Visible frame and body of a car door's rocker switch. Datum: trim face, opening centre; x along, y across, depths rearward.

- Covers an opening 33.2 (x) by 33.4 by at least 4 mm; face within 55 x 48. Bright chrome.
- Surrounds a rocker 38 x 31 that tilts 8 degrees about an axis 2 in front of the trim. Its skirt edge, 3.66 in front at rest, must stop solidly.
- Retains a 2.5 x 23.8 pivot pin endwise on that axis.
- Takes from behind a shield 29.7 x 24.9, front face at depth 7, and a base with a 30 x 25.2 spigot and a 31.4 x 26.6 flange at depths 14.7 to 18.5. Clamps both permanently against 100 N rearward, up to y ±13.
- Holds a spring clip on each y side: 21.1 wide, spine top 1.5 off the wall, legs ending at depth 9.7, slid on from behind.
- 100,000 a year.

One piece must look bright, stay rigid and close permanently over the base. Die-cast zinc, chrome plated, does all three.

The bezel is 49.5 x 43 and cored from behind to keep its section even. The recess floor lies 1 mm in front of the trim, where the skirt lands at 8 degrees. Two ears beside the bore rise to 3.5 and block the pivot pin's ends.

The body is open at both ends, with a shoulder at depth 7 for the shield. Six lips, 0.75 thick, are cast upright on the rim and rolled 45 degrees over the base on a 4 mm radius: two 8 wide at each x end, and one 20 wide at the middle of each y side. That strains them 8.6%, so they must stay thin, be cast in Zamak 3, which stretches about 10% (Zamak 5 only 7%), and be masked from the plating, which would crack. The long lips are there for a push at y 13. Without them two short lips carry 70 N each and bend: their round seat wedges them outward with 70 x 4.375 = 306 N mm at the root, or 408 MPa, and zinc yields near 220. With them the nearest three share the load by width and by distance from the base's far edge. The long one takes most, about 71 N, and its root sees 71 x 4.375 = 311 N mm, or 166 MPa. The base's designer is asked for a notch for each long lip, 20.6 wide at the middle of the y side, with a 4 mm round seat centred at depth 14.5 and y ±8.7. The die must wait until that is agreed: without the notches the flange, which reaches y 13.3, can't pass the upright lips, which begin at 12.7.

Each clip side has two lugs over the spine and two catches 0.35 high behind the legs. Windows through the recess floor let die blades form the lugs' undersides; a slide forms the rest of each pocket.

CAD program (FreeCAD, mm):

```python
"""Housing. z = 0 is the trim face and z runs forward, so the brief's depths are negative here."""

import FreeCAD as App
import Part
from FreeCAD import Vector
from math import radians, tan

DRAFT = 1
CORE_DRAFT = 1.5
PLAY = 0.1
CAP_L, CAP_R = 38, 1.6
CAP_W = 31
BEZEL_L, BEZEL_R, BEZEL_EDGE_H, BEZEL_H, BEZEL_EDGE_R = 49.5, 3.2, 2.7, 5.1, 2.3
LIP_W, LIP_H, LIP_BLEND = 0.7, 0.5, 1.2
BEZEL_W = 43
RECESS_L, RECESS_W, RECESS_FLOOR = CAP_L + 1.4, CAP_W + 1, 1  # with the gap in which the cap rocks
GROOVE_WALL, GROOVE_H = 1.3, 2  # coring in the bezel's back
BODY_L, BODY_R, RIM_Z, ROOT_R = 32.8, 0.8, -14.5, 0.3
BODY_W = 28
MOUTH_L, MOUTH_W, SHOULDER_Z, BORE_L, BORE_W = 30.2, 25.4, -7, 29.3, 24.8
EAR_L, EAR_T, EAR_TOP = 5, 1.4, 3.5  # they block the pivot pin's ends
RIB_X, RIB_W, LUG_L, LUG_W, CATCH_Z, CATCH_W = 10.8, 1.5, 4.5, 3.6, -9.8, 2
RIB_EDGE, CATCH_LEAD = 0.25, 1
RIB_H, LUG_H, LUG_GAP, CATCH_H = 1.9, 2.6, 1.5, 0.35  # heights above the wall
CRIMP_Y, CRIMP_W, CRIMP_T, CRIMP_R, CRIMP_ANGLE = 6, 8, 0.75, 4, 45  # thin lips on the rim, rolled over the base with under 9% strain
SIDE_CRIMP_W = 20  # a longer lip at the middle of each y side, for a push near that side


def outline(length, width, radius, z, inset=0, at=(0, 0)):
    """A level rectangle with round corners, moved inwards by the inset."""
    corners = [(1, -1), (1, 1), (-1, 1), (-1, -1)]
    if not radius:
        x, y = length / 2 - inset, width / 2 - inset
        points = [Vector(at[0] + i * x, at[1] + j * y, z) for i, j in corners]
        return Part.makePolygon(points + points[:1])
    x, y = length / 2 - radius, width / 2 - radius
    arcs = [
        Part.makeCircle(radius - inset, Vector(at[0] + i * x, at[1] + j * y, z), Vector(0, 0, 1), start, start + 90)
        for (i, j), start in zip(corners, (270, 0, 90, 180))
    ]
    edges = []
    for n, arc in enumerate(arcs):
        before = arcs[n - 1]
        edges += [Part.makeLine(before.valueAt(before.LastParameter), arc.valueAt(arc.FirstParameter)), arc]
    return Part.Wire(edges)


def block(length, width, radius, z_wide, z_narrow, draft=DRAFT, at=(0, 0)):
    """A drafted block with round corners, sized at its wide end."""
    inset = abs(z_narrow - z_wide) * tan(radians(draft))
    wide = outline(length, width, radius, z_wide, at=at)
    narrow = outline(length, width, radius, z_narrow, inset, at)
    return Part.makeLoft([wide, narrow], True, True)


def edges_at(body, z):
    def level(e):
        first, last = e.FirstParameter, e.LastParameter
        return all(abs(e.valueAt(t).z - z) < 0.001 for t in (first, (first + last) / 2, last))

    return [e for e in body.Edges if level(e)]


def lug_window():
    """The room under a lug; a blade of the die forms it through the floor of the recess."""
    wall = BODY_W / 2 - LUG_L * tan(radians(DRAFT))
    top = RECESS_FLOOR + ROOT_R
    grow = 2 * (LUG_L + top) * tan(radians(DRAFT))
    length, width = LUG_W - RIB_W + PLAY, LUG_GAP + PLAY
    return block(length + grow, width + grow, 0, top, -LUG_L, at=(RIB_X - length / 2, wall + LUG_GAP - width / 2))


def four(solid):
    """A feature and its mirror images in the other three quarters."""
    pair = [solid, solid.mirror(Vector(0, 0, 0), Vector(1, 0, 0))]
    return pair + [s.mirror(Vector(0, 0, 0), Vector(0, 1, 0)) for s in pair]


crimped = True

wall = BODY_W / 2

# Bezel: a sloping frame with a rounded edge, which blends into a lip round the rocker
bezel = block(BEZEL_L, BEZEL_W, BEZEL_R, 0, BEZEL_EDGE_H, 2 * DRAFT)
lip_size = RECESS_L + 2 * LIP_W, RECESS_W + 2 * LIP_W, CAP_R + 0.2 + LIP_W
lip = block(*lip_size, BEZEL_H - LIP_H, BEZEL_H, 40)
slope = Part.makeLoft(
    [
        outline(BEZEL_L, BEZEL_W, BEZEL_R, BEZEL_EDGE_H, BEZEL_EDGE_H * tan(radians(2 * DRAFT))),
        outline(*lip_size, BEZEL_H - LIP_H),
    ],
    True,
    True,
)
housing = bezel.fuse(slope).fuse(lip)
housing = housing.makeFillet(BEZEL_EDGE_R, edges_at(housing, BEZEL_EDGE_H))
housing = housing.makeFillet(LIP_BLEND, edges_at(housing, BEZEL_H - LIP_H))

# Coring behind the frame, and the rocker's recess
groove = block(BEZEL_L - 2 * GROOVE_WALL, BEZEL_W - 2 * GROOVE_WALL, BEZEL_R - 1, 0, GROOVE_H, 10).cut(
    block(RECESS_L + 2 * GROOVE_WALL, RECESS_W + 2 * GROOVE_WALL, BEZEL_R - 0.5, GROOVE_H, 0, 3 * DRAFT)
)
housing = housing.cut(groove.makeFillet(2 * ROOT_R, edges_at(groove, GROOVE_H)))
recess = block(RECESS_L, RECESS_W, CAP_R + 0.2, BEZEL_H, RECESS_FLOOR, CORE_DRAFT)
housing = housing.cut(recess.makeFillet(ROOT_R, edges_at(recess, RECESS_FLOOR)))

# Body, open at both ends, with a shoulder for the shield
housing = housing.fuse(block(BODY_L, BODY_W, BODY_R, 0, RIM_Z))
root = [
    e
    for e in edges_at(housing, 0)
    if abs(e.CenterOfMass.x) < BODY_L / 2 + 1 and abs(e.CenterOfMass.y) < wall + 1
]
housing = housing.makeFillet(ROOT_R, root)
housing = (
    housing.fuse(block(EAR_L, BORE_W + 2 * EAR_T, 0.5, RECESS_FLOOR, EAR_TOP, 2 * DRAFT))
    .cut(block(BORE_L, BORE_W, BODY_R, BEZEL_H, SHOULDER_Z, CORE_DRAFT))
    .cut(block(MOUTH_L, MOUTH_W, 0.5, RIM_Z, SHOULDER_Z, CORE_DRAFT))
)

# Clip pockets: low catches behind the clip's legs, with a lead-in at the rim; ribs; and lugs over its spine
heights = (RIM_Z, 0), (RIM_Z + CATCH_LEAD, CATCH_H), (CATCH_Z, CATCH_H), (CATCH_Z, -0.5), (RIM_Z, -0.5)
points = [Vector(RIB_X, wall + z * tan(radians(DRAFT)) + h, z) for z, h in heights]
pocket = Part.Face(Part.makePolygon(points + points[:1])).extrude(Vector(-CATCH_W, 0, 0))
end_edges = [e for e in pocket.Edges if e.BoundBox.XMax < RIB_X - CATCH_W + 0.001]
pocket = pocket.makeChamfer(RIB_EDGE, sorted(end_edges, key=lambda e: e.CenterOfMass.y)[-2:])
rib = Part.makeBox(RIB_W, RIB_H + 0.5, -RIM_Z - LUG_L, Vector(RIB_X, wall - 0.5, RIM_Z))
pocket = pocket.fuse(rib)
rib_edges = [e for e in pocket.Edges if e.BoundBox.YMin > wall + RIB_H - 0.001 and e.BoundBox.ZLength > 1]
pocket = pocket.makeChamfer(RIB_EDGE, rib_edges)
pocket = pocket.fuse(
    block(LUG_W, LUG_H + 0.5, 0, 0, -LUG_L, at=(RIB_X + RIB_W + PLAY - LUG_W / 2, wall + (LUG_H - 0.5) / 2))
)
lug_edge = max(edges_at(pocket, -LUG_L), key=lambda e: e.CenterOfMass.y)
pocket = pocket.makeChamfer(RIB_EDGE, [lug_edge])
housing = housing.fuse(four(pocket)).cut(four(lug_window())).removeSplitter()

# Six lips are cast upright on the rim, and rolled in over the base: two at each x end, and a long one on each y side
crimp_at = (MOUTH_L + CRIMP_T) / 2, CRIMP_Y
side_crimp_at = 0, (MOUTH_W + CRIMP_T) / 2
if crimped:
    crimp = Part.Face(outline(CRIMP_T, CRIMP_W, 0, RIM_Z, at=crimp_at)).revolve(
        Vector(MOUTH_L / 2 - CRIMP_R, CRIMP_Y, RIM_Z), Vector(0, 1, 0), CRIMP_ANGLE
    )
    side_crimp = Part.Face(outline(SIDE_CRIMP_W, CRIMP_T, 0, RIM_Z, at=side_crimp_at)).revolve(
        Vector(0, MOUTH_W / 2 - CRIMP_R, RIM_Z), Vector(-1, 0, 0), CRIMP_ANGLE
    )
else:
    lip_end = RIM_Z - (CRIMP_R + CRIMP_T / 2) * radians(CRIMP_ANGLE)
    crimp = block(CRIMP_T, CRIMP_W, 0, RIM_Z, lip_end, at=crimp_at)
    side_crimp = block(SIDE_CRIMP_W, CRIMP_T, 0, RIM_Z, lip_end, at=side_crimp_at)
side_crimps = [side_crimp, side_crimp.mirror(Vector(0, 0, 0), Vector(0, 1, 0))]
housing = housing.fuse(four(crimp) + side_crimps).removeSplitter()

result = housing
Part.show(result)
```
